On the ceiling of an incubator chamber, 800 a year, a hood must lead air from two fans, 92 mm square and 25 mm high, centred 75 mm either side of the middle and 230 mm behind the chamber's mouth, across a 400 W heater to return slots 420 to 456 mm back. The heater is fixed at its left end, 335 mm back and 35 mm up, by two M4 screws 58 mm apart, with two 8 mm legs 30 mm apart and an earth tab between them; it is 304 mm long, reaches 240 °C, and its free end hangs from a bracket with two M3 screws. The hood also holds a cut-out with a 16 mm cap over the left fan and an M6 air probe in front of the right one, lets the fans' leads out at the front, and meets four M4 threads 181 mm either side of the middle, 190 and 430 mm back, under a cover 122 mm above the ceiling.

One hood over fans, heater and slots makes the whole air path, with the chamber's ceiling as its floor. I cut it by laser from 1 mm stainless steel 304 and fold it. It stays bare, so there is no coating to suffer beside a heater at 240 °C.

It is 340 × 300 mm and 70 mm high. The width takes the 304 mm heater. The depth covers the fans and ends 3 mm behind the slots. The height leaves 44 mm above the fans for air to turn.

Two side feet, 18 mm wide, take the screws. The front and back walls stand on the ceiling, and silicone closes the seams.

The heater's legs pass through 14 mm holes, 3 mm clear all round. The cut-out's 16.5 mm hole lets its cap stand in the fans' air, so it senses what it must limit. The fans' leads leave by a half-round notch in the front wall's lower edge, so the hood can be lowered over leads already in place.

CAD program (CadQuery, mm):

```python
"""Air box.

The origin is on the bench, under the middle of the chamber's mouth; Y runs back.
The upper face of the chamber's ceiling, on which the hood stands, is at Z = 518.2.
"""

import cadquery as cq

T = 1.2
THIN = 1
CEILING = 517
CLINCH_M3 = 4.2
CLINCH_M6 = 8.7
DECK_TOP = CEILING + T
BOX_HALF, BOX_Y, BOX_H, BOX_FLANGE, CUTOUT_XY = 170, (160, 460), 70, 18, (-75, 250)
FAN_XY = ((-75, 230), (75, 230))
HEATER_Y, HEATER_LEGS, HEATER_PITCH, CUTOUT_PITCH = 335, 30, 58, 28
REST_X = 288
REST_W = 56
REST_FOOT = 22
NOTCH_D = 16
BOX_TOP = DECK_TOP + BOX_H
HEATER_Z = DECK_TOP + BOX_H / 2
BOX_MID, BOX_L = sum(BOX_Y) / 2, BOX_Y[1] - BOX_Y[0]
DEPTH = 5
BOX_SCREWS = [(s * (BOX_HALF + 11), y) for s in (-1, 1) for y in (BOX_Y[0] + 30, BOX_Y[1] - 30)]
HEATER_SCREWS = [(HEATER_Y + s * HEATER_PITCH / 2, HEATER_Z) for s in (-1, 1)]
CUTOUT_SCREWS = [(CUTOUT_XY[0], CUTOUT_XY[1] + s * CUTOUT_PITCH / 2) for s in (-1, 1)]
REST_HOLES = [(-BOX_HALF + THIN + REST_X + REST_FOOT - 9, HEATER_Y + s * (REST_W / 2 - 10)) for s in (-1, 1)]


def bend(sheet, corners, radius):
    """Round the edges whose middles are at the corners."""
    edges = [sheet.edges(cq.selectors.NearestToPointSelector(corner)).val() for corner in corners]
    return sheet.newObject(edges).fillet(radius)


foot, out = DECK_TOP + THIN, BOX_HALF + BOX_FLANGE
inside, under = BOX_HALF - THIN, BOX_TOP - THIN

# top, sides and flanges
hat = (
    cq.Workplane("XZ", origin=(0, BOX_Y[1] - 2, 0))
    .polyline([
        (out, foot), (BOX_HALF, foot), (BOX_HALF, BOX_TOP),
        (-BOX_HALF, BOX_TOP), (-BOX_HALF, foot), (-out, foot),
        (-out, DECK_TOP), (-inside, DECK_TOP), (-inside, under),
        (inside, under), (inside, DECK_TOP), (out, DECK_TOP),
    ])
    .close()
    .extrude(BOX_L - 4)
)
hat = bend(hat, [(s * x, BOX_MID, z) for s in (-1, 1) for x, z in ((BOX_HALF, BOX_TOP), (inside, DECK_TOP))], 2 * THIN)
hat = bend(hat, [(s * x, BOX_MID, z) for s in (-1, 1) for x, z in ((inside, under), (BOX_HALF, foot))], THIN)

# top, front and back
hood = (
    cq.Workplane("YZ", origin=(-BOX_HALF + 2, 0, 0))
    .polyline([
        (BOX_Y[1], DECK_TOP), (BOX_Y[1], BOX_TOP), (BOX_Y[0], BOX_TOP), (BOX_Y[0], DECK_TOP),
        (BOX_Y[0] + THIN, DECK_TOP), (BOX_Y[0] + THIN, under),
        (BOX_Y[1] - THIN, under), (BOX_Y[1] - THIN, DECK_TOP),
    ])
    .close()
    .extrude(2 * BOX_HALF - 4)
)
hood = bend(hood, [(0, y, BOX_TOP) for y in BOX_Y], 2 * THIN)
hood = bend(hood, [(0, y, under) for y in (BOX_Y[0] + THIN, BOX_Y[1] - THIN)], THIN)

# the walls close the corners
sides = (
    cq.Workplane("XY", origin=(0, BOX_MID, foot + 2))
    .rarray(2 * BOX_HALF - THIN, 1, 2, 1)
    .box(THIN, BOX_L, BOX_TOP - 2 - (foot + 2), centered=(True, True, False))
)
ends = (
    cq.Workplane("XY", origin=(0, BOX_MID, DECK_TOP))
    .rarray(1, BOX_L - THIN, 1, 2)
    .box(2 * (BOX_HALF - THIN - 0.3), THIN, BOX_H - 2, centered=(True, True, False))
)
box = hat.union(hood).union(sides).union(ends)

front = cq.Workplane("XZ", origin=(0, BOX_Y[0], 0))
left = cq.Workplane("YZ", origin=(-BOX_HALF, 0, 0))
top = cq.Workplane("XY", origin=(0, 0, BOX_TOP))
flange = cq.Workplane("XY", origin=(0, 0, foot))

# the fans' leads
box = box.copyWorkplane(front).pushPoints([(0, DECK_TOP)]).circle(NOTCH_D / 2).cutBlind(-DEPTH)
box = (
    box.copyWorkplane(left)
    .pushPoints([(HEATER_Y + s * HEATER_LEGS / 2, HEATER_Z) for s in (-1, 1)])
    .circle(14 / 2)
    .cutBlind(DEPTH)
)
# the heater's earth tab
box = box.copyWorkplane(left).pushPoints([(HEATER_Y, HEATER_Z)]).circle(10 / 2).cutBlind(DEPTH)
# the cut-out's cap stands in the air that the fans blow
box = box.copyWorkplane(top).pushPoints([CUTOUT_XY]).circle(16.5 / 2).cutBlind(-DEPTH)
box = box.copyWorkplane(flange).pushPoints(BOX_SCREWS).circle(4.5 / 2).cutBlind(-DEPTH)
box = box.copyWorkplane(left).pushPoints(HEATER_SCREWS).circle(4.5 / 2).cutBlind(DEPTH)
box = box.copyWorkplane(top).pushPoints(CUTOUT_SCREWS).circle(CLINCH_M3 / 2).cutBlind(-DEPTH)
box = box.copyWorkplane(top).pushPoints(REST_HOLES).circle(3.4 / 2).cutBlind(-DEPTH)
box = box.copyWorkplane(front).pushPoints([(FAN_XY[1][0], BOX_TOP - 25)]).circle(CLINCH_M6 / 2).cutBlind(-DEPTH)

result = box
```
